- One of two folding blades of a drone's propeller that turns clockwise, seen from above.
- Datum: the blade's pivot, parallel to the shaft and 35 mm from it.
- Pivot: a steel bush, 11.98 mm outside. Washers 24 mm across press on both faces of the root, 11 mm apart, with about 500 N.
- Toward the shaft, a post of the hub stands 18.5 mm from the pivot, at the root's height.
- The blade swings back by hand to fold, and out by spin.
- The tip stays within 445 mm of the pivot; another propeller turns beyond.
- Lift: 53 N at 2,600 rpm in hover, 130 N at most. Top speed 4,000 rpm.
- Hover power counts most, as it sets flight time.
- Pairs must balance.
- Dust, droplets, stones at take-off.
- 8,000 a year.

Low hover power asks for a long blade, so the tip lies 422 mm from the pivot. The twisted shape must repeat closely 8,000 times a year: moulded glass-filled nylon does that.

Pitch falls from 18 degrees a quarter of the way out to 7 at the tip. Seen from above, the blade is widest, 70 mm, about a third of the way out and narrows to 19 mm; thickness goes from 5.9 to 1.8 mm, which keeps mass inboard.

I estimate a pull of 4.2 kN at 4,000 rpm. On the bush that is 4,200 / (12 x 11) = 32 MPa on average, and I estimate up to 60 MPa at the eye's edge. The eye is 36 mm across, with a 12.2 mm hole. A ring groove, 3.3 mm deep in each face, cores it, so no wall is much over 6 mm and sink marks stay small. The pull also straightens the blade against its lift; root bending is still to be tested by spinning.

Under the tip a pad 0.3 mm thick can be sanded down to balance the pair.

CAD program (CadQuery, mm):

```python
"""Blade CW."""

import math
import cadquery as cq

DRAFT = 2
ROOT_D = 36
ROOT_T = 11
ROOT_EYE = 12.2
ROOT_GROOVE = (11, 13.5, 3.3)  # cores the thick eye from both faces
BLADE_START, BLADE_STEP = 6, 26  # from the pivot
BLADE = [  # ahead of the pivot's line, behind it, thickness, pitch angle
    (16.5, 16.5, 5.9, 0), (18, 20, 5.9, 5), (20, 26, 5.9, 12), (24, 34, 5.9, 16), (27, 41, 5.9, 18), (28, 42.5, 5.9, 17.5),
    (26.5, 40, 5.9, 16), (24.5, 37, 5.8, 14.5), (23, 34, 5.6, 13), (22, 32, 5.3, 12), (21, 30, 4.9, 11), (20, 28, 4.5, 10),
    (19, 26, 4, 9.5), (18, 24, 3.5, 8.5), (17, 22, 3, 8), (15.5, 19, 2.4, 7.5), (9, 10, 1.8, 7)]
BLADE_EDGE, BLADE_CAMBER, BLADE_DROOP = 1, 0.035, 8
TRIM_ROWS, TRIM_POINTS, TRIM_T = (13, 14, 15), slice(2, 5), 0.3  # a pad under the tip, 120 g mm, is sanded down on the heavier blade to balance the propeller
ALONG = "YZ"  # sketches on the blade's side: u along the blade, v up, and the normal toward the leading edge


def tan(angle):
    return math.tan(math.radians(angle))


def boss(d, start, end, draft=DRAFT):
    """A round boss or hole that narrows from start to end."""
    height = abs(end - start)
    return cq.Workplane(obj=cq.Solid.makeCone(
        d / 2, d / 2 - height * tan(draft), height, cq.Vector(0, 0, start), cq.Vector(0, 0, math.copysign(1, end - start))))


def blade_line(k, hand, side):
    """Points from the trailing to the leading edge of row k: on the top (side 1), the underside (-1) or between them (0)."""
    ahead, behind, thick, angle = BLADE[k]
    points = []
    for u in (0, 0.12, 0.3, 0.5, 0.68, 0.82, 0.92, 0.975, 1):
        x, back = -behind + u * (ahead + behind), 1 - u
        fullness = 2.6 * math.sqrt(back) * (1 - back)
        middle = x * tan(angle) + 4 * BLADE_CAMBER * (ahead + behind) * u * back * min(angle / 10, 1) - BLADE_DROOP * (k / (len(BLADE) - 1)) ** 2
        points.append(cq.Vector(-hand * x, BLADE_START + k * BLADE_STEP, middle + side * (BLADE_EDGE + (thick - BLADE_EDGE) * fullness) / 2))
    return points


def blade(hand):
    """A blade along +y from its pivot."""
    def section(k):
        top, under = blade_line(k, hand, 1), blade_line(k, hand, -1)
        return cq.Wire.assembleEdges([
            cq.Edge.makeSpline(top), cq.Edge.makeLine(top[-1], under[-1]),
            cq.Edge.makeSpline(under[::-1]), cq.Edge.makeLine(under[0], top[0])])

    def trim_pad(k):
        face = [p - cq.Vector(0, 0, TRIM_T) for p in blade_line(k, hand, -1)[TRIM_POINTS]]
        middle = blade_line(k, hand, 0)[TRIM_POINTS]
        return cq.Wire.assembleEdges([
            cq.Edge.makeSpline(face), cq.Edge.makeLine(face[-1], middle[-1]),
            cq.Edge.makeLine(middle[-1], middle[0]), cq.Edge.makeLine(middle[0], face[0])])

    r, half, neck, (inner, outer, deep) = ROOT_D / 2, ROOT_T / 2, BLADE[0][2] / 2 - 0.15, ROOT_GROOVE
    side_profile = (
        cq.Workplane(ALONG)
        .polyline([(-r, -half), (0, -half), (r / 2, -neck), (r, -neck), (r, neck), (r / 2, neck), (0, half), (-r, half)])
        .close()
        .extrude(r, both=True)
    )
    part = (
        cq.Workplane("XY")
        .circle(r)
        .extrude(half, both=True)
        .intersect(side_profile)  # runs down to the neck
        .union(cq.Workplane(obj=cq.Solid.makeLoft([section(k) for k in range(len(BLADE))])))
        .union(cq.Workplane(obj=cq.Solid.makeLoft([trim_pad(k) for k in TRIM_ROWS])))
    )
    for side in (1, -1):
        part = part.cut(boss(2 * outer, side * ROOT_T, side * (half - deep)))
    for side in (1, -1):
        part = part.union(boss(2 * inner, 0, side * half))
    return part.cut(cq.Workplane("XY").circle(ROOT_EYE / 2).extrude(ROOT_T, both=True))


def make_blade_cw():
    return blade(-1)


result = make_blade_cw()
```
